A pool cleaner holds itself to the floor by the suction under a skirt, and this is the skirt. It turns loose on a foot neck 113 mm across, above a 116 mm bead that it has to be pushed over by hand. Heights count from the floor: the foot's flange, 128 mm across, starts at 18.2 mm by the neck; a pad below reaches 14.9 mm out to 125 mm diameter, and 10 mm out to 196 mm. The skirt may be up to 450 mm across. It must fold into the curved cove at the pool wall, ride over liner seams without scratching, and let in 60 to 100 l/min with leaves and 5 mm gravel without clamping itself down. It should look like part of a sea animal. Chlorine and sun; 40,000 a year.

Folding, sealing and sparing the liner all ask for a soft sheet, so it is moulded in polyether TPU of 80 Shore A, 3 mm thick at the hub and 2 mm at the rim. Over its fins it measures 402 mm.

It is moulded flat, 11 mm above the floor. Two grooves in the underside, 1.4 mm deep, let it hinge down under its own weight and a little suction. Ten pleats let it fold into the cove, and each forms a tunnel about 25 mm wide and 12 mm high at the rim. Together these open some 1,500 mm² for water and leaves, and ten 12 mm holes add more. Between them ten upturned petals, up to 22 mm high, lift the rim over seams and give the animal look.

The bore is 114.5 mm: 0.75 mm a side of play on the neck, and 1.3% stretch at the bead. The hub rises 4 mm to clear the pad.

The part in FreeCAD (millimetres):

```python
"""Finned disc."""

import math

import FreeCAD as App
import Part
from FreeCAD import Vector

NECK_R = 56.5
PETALS = 10
RIM_R, RIM_LEAN = 188, 0.5
DISC_LOW, DISC_THICK, RIM_THICK = 11, 3, 2
FLEX_GROOVES, FLEX_W, FLEX_DEPTH = (76, 87), 6, 1.4  # rings in the underside, on which the sheet hinges down
HUB_R, HUB_RISE, HUB_THICK = 68, 4, 2.5
DISC_BORE_R, DISC_LEAD_IN = NECK_R + 0.75, 1
PLEAT_START, PLEAT_SLOPE, PLEAT_WALL = 95, 0.13, 2.3
PLEAT_FIN_START, PLEAT_FIN_TOP = 167, 26
PETAL_SIDES, PETAL_HEIGHTS = (-27, 34.5), (14.5, 22, 18.5)
SCROLL_CENTRE, SCROLL_R, SCROLL_ARC, SCROLL_RISE, RIB_HEIGHT = (171, 61), 88, (222, 288), 152, 1.5
DISC_HOLES = [(105, -10, 12), (134, 4, 12), (146, -4, 4), (160, -5, 4)]
DISC_BARS = [(122, -12, 20), (111, 10, 24)]
PANEL_AT, PANEL_SIZE, PANEL_DEPTH = 87, (20, 48), 0.5

ORIGIN = Vector(0, 0, 0)
X, Y, Z = Vector(1, 0, 0), Vector(0, 1, 0), Vector(0, 0, 1)


def outline(corners, across=X, origin=ORIGIN):
    """An upright face; a corner's third number is its fillet radius."""
    points = [origin + across * corner[0] + Z * corner[1] for corner in corners]
    bends = []
    for i, (corner, point) in enumerate(zip(corners, points)):
        if len(corner) == 2:
            bends.append([point])
            continue
        radius = corner[2]
        before = (points[i - 1] - point).normalize()
        after = (points[(i + 1) % len(points)] - point).normalize()
        half = before.getAngle(after) / 2
        reach = radius / math.tan(half)
        middle = point + (before + after).normalize() * (radius / math.sin(half) - radius)
        bends.append([point + before * reach, middle, point + after * reach])
    edges = []
    for i, bend in enumerate(bends):
        edges.append(Part.LineSegment(bends[i - 1][-1], bend[0]).toShape())
        if len(bend) == 3:
            edges.append(Part.Arc(*bend).toShape())
    return Part.Face(Part.Wire(edges))


def turned(corners):
    """A full turn about the disc's axis, with the seam in line with a pleat."""
    return outline(corners).revolve(ORIGIN, Z, 360).rotated(ORIGIN, Z, 180 / PETALS)


HUB_LOW = DISC_LOW + HUB_RISE
RIM_HEIGHT = PLEAT_FIN_TOP + 4
RIM_CONE = [(0, DISC_LOW), (RIM_R, DISC_LOW), (RIM_R + RIM_LEAN * RIM_HEIGHT, DISC_LOW + RIM_HEIGHT), (0, DISC_LOW + RIM_HEIGHT)]
HUB_ROOM = [(0, DISC_LOW), (HUB_R + 1, DISC_LOW), (HUB_R - 2, HUB_LOW, 1), (0, HUB_LOW)]


def flex_grooves():
    corners = ((-FLEX_W / 2 - 1, 0), (FLEX_W / 2 + 1, 0), (FLEX_W / 2 - 1, FLEX_DEPTH, 1.5), (1 - FLEX_W / 2, FLEX_DEPTH, 1.5))
    return [turned([(radius + r, DISC_LOW + z, *rest) for r, z, *rest in corners]) for radius in FLEX_GROOVES]


def sheet_top(radius):
    """The sheet thins toward its rim."""
    return DISC_LOW + DISC_THICK + (RIM_THICK - DISC_THICK) * (radius - HUB_R) / (RIM_R - HUB_R)


def crest_top(radius):
    return sheet_top(PLEAT_START) + (radius - PLEAT_START) * PLEAT_SLOPE


def pleat(drop):
    """A ridge with flanks at 45 degrees that rises toward the rim; lowered by drop, the tunnel under it."""
    end = RIM_R + RIM_LEAN * RIM_HEIGHT
    crest = crest_top(end) - drop
    way = Vector(-1, 0, -PLEAT_SLOPE).normalize()
    section = outline([(-20, crest - 20), (20, crest - 20), (0, crest)], Y, X * end)
    return section.extrude(way * (end - PLEAT_START + 15)).rotated(ORIGIN, Z, 180 / PETALS)


def pleat_fin():
    low, top = crest_top(PLEAT_FIN_START) - 1, DISC_LOW + PLEAT_FIN_TOP
    tip = RIM_R + RIM_LEAN * PLEAT_FIN_TOP
    fin = outline([(-1.1, low), (1.1, low), (0.7, top), (-0.7, top)], Y).extrude(X * (tip + 1))
    side = outline([(PLEAT_FIN_START - 2, low), (tip + 1, low), (tip + 1, top), (tip - 1, top)], X, Y * -2)
    return fin.common(side.extrude(Y * 4)).rotated(ORIGIN, Z, 180 / PETALS)


def petal():
    """An upturned petal, and the scroll rib that braces one of its sides."""
    (left, right), (first, middle, last) = PETAL_SIDES, (DISC_LOW + h for h in PETAL_HEIGHTS)
    inside = [(r - HUB_THICK, z) for r, z in RIM_CONE[1:3]]
    x = RIM_R - 10
    start, end = Vector(x, left + 1.5, first), Vector(x, right - 0.5, last)
    top = Part.Arc(start, Vector(x, (left + right) / 2, middle), end).toShape()
    sides = Part.makePolygon([end, Vector(x, right, DISC_LOW), Vector(x, left, DISC_LOW), start])
    blade = Part.Face(Part.Wire([top, *sides.Edges])).extrude(X * RIM_HEIGHT)
    blade = blade.cut(turned([RIM_CONE[0], *inside, RIM_CONE[3]]))

    centre = Vector(*SCROLL_CENTRE, 0)
    section = outline([(SCROLL_R - 1.2, DISC_LOW), (SCROLL_R + 1.2, DISC_LOW), (SCROLL_R + 0.8, first), (SCROLL_R - 0.8, first)], X, centre)
    scroll = section.rotated(centre, Z, SCROLL_ARC[0]).revolve(centre, Z, SCROLL_ARC[1] - SCROLL_ARC[0])
    end = RIM_R + RIM_LEAN * PETAL_HEIGHTS[0]
    height = [(end, first - 0.5), (SCROLL_RISE, sheet_top(SCROLL_RISE) + RIB_HEIGHT, 30), (0, sheet_top(0) + RIB_HEIGHT)]
    scroll = scroll.common(turned([(0, DISC_LOW), (end, DISC_LOW), *height]))
    return [blade, scroll]


def around(shapes):
    """The shapes, repeated for every petal."""
    return [shape.rotated(ORIGIN, Z, k * 360 / PETALS) for k in range(PETALS) for shape in shapes]


def on_disc(shape, radius, angle, height):
    """The shape at a place in every second petal."""
    placed = shape.translated(Vector(radius, 0, height))
    return [placed.rotated(ORIGIN, Z, angle + k * 720 / PETALS) for k in range(PETALS // 2)]


def bar(width, length):
    """A bar with flanks that lean in by 40 degrees."""
    inset = RIB_HEIGHT * math.tan(math.radians(40))
    wires = []
    for x, y, z in ((width / 2, length / 2, 0), (width / 2 - inset, length / 2 - inset, RIB_HEIGHT)):
        wires.append(Part.makePolygon([Vector(-x, -y, z), Vector(x, -y, z), Vector(x, y, z), Vector(-x, y, z), Vector(-x, -y, z)]))
    return Part.makeLoft(wires, True, True)


def make_finned_disc():
    sheet = [(RIM_R + 5, sheet_top(RIM_R + 5)), (HUB_R + 3, sheet_top(HUB_R + 3), 2), (HUB_R, HUB_LOW + HUB_THICK, 2), (0, HUB_LOW + HUB_THICK)]
    disc = turned([(0, DISC_LOW), (RIM_R + 5, DISC_LOW), *sheet])
    segment = [pleat(0), pleat_fin(), *petal()]
    disc = disc.multiFuse(around(segment)).removeSplitter()
    bars = []
    for radius, angle, length in DISC_BARS:
        bars += on_disc(bar(4.5, length), radius, angle, sheet_top(radius) - 0.3)
    disc = disc.multiFuse(bars).removeSplitter()
    disc = disc.common(turned(RIM_CONE))
    disc = disc.cut(around([pleat(PLEAT_WALL)]))
    disc = disc.cut(turned(HUB_ROOM))
    disc = disc.cut(flex_grooves())
    top = HUB_LOW + HUB_THICK
    disc = disc.cut(turned([(0, HUB_LOW), (DISC_BORE_R, HUB_LOW), (DISC_BORE_R, top - 1.5), (DISC_BORE_R + DISC_LEAD_IN, top), (0, top)]))
    holes = []
    for radius, angle, d in DISC_HOLES:
        holes += on_disc(Part.makeCylinder(d / 2, RIM_HEIGHT, Vector(0, 0, -RIM_HEIGHT / 2)), radius, angle, DISC_LOW)
    disc = disc.cut(holes)
    # sunk panel that marks the upper side
    length, width = PANEL_SIZE
    panel = Part.makeBox(length, width, 2 * PANEL_DEPTH, Vector(PANEL_AT - length / 2, -width / 2, sheet_top(PANEL_AT) - PANEL_DEPTH))
    return disc.cut(panel.rotated(ORIGIN, Z, -360 / PETALS))


result = make_finned_disc()
Part.show(result)
```
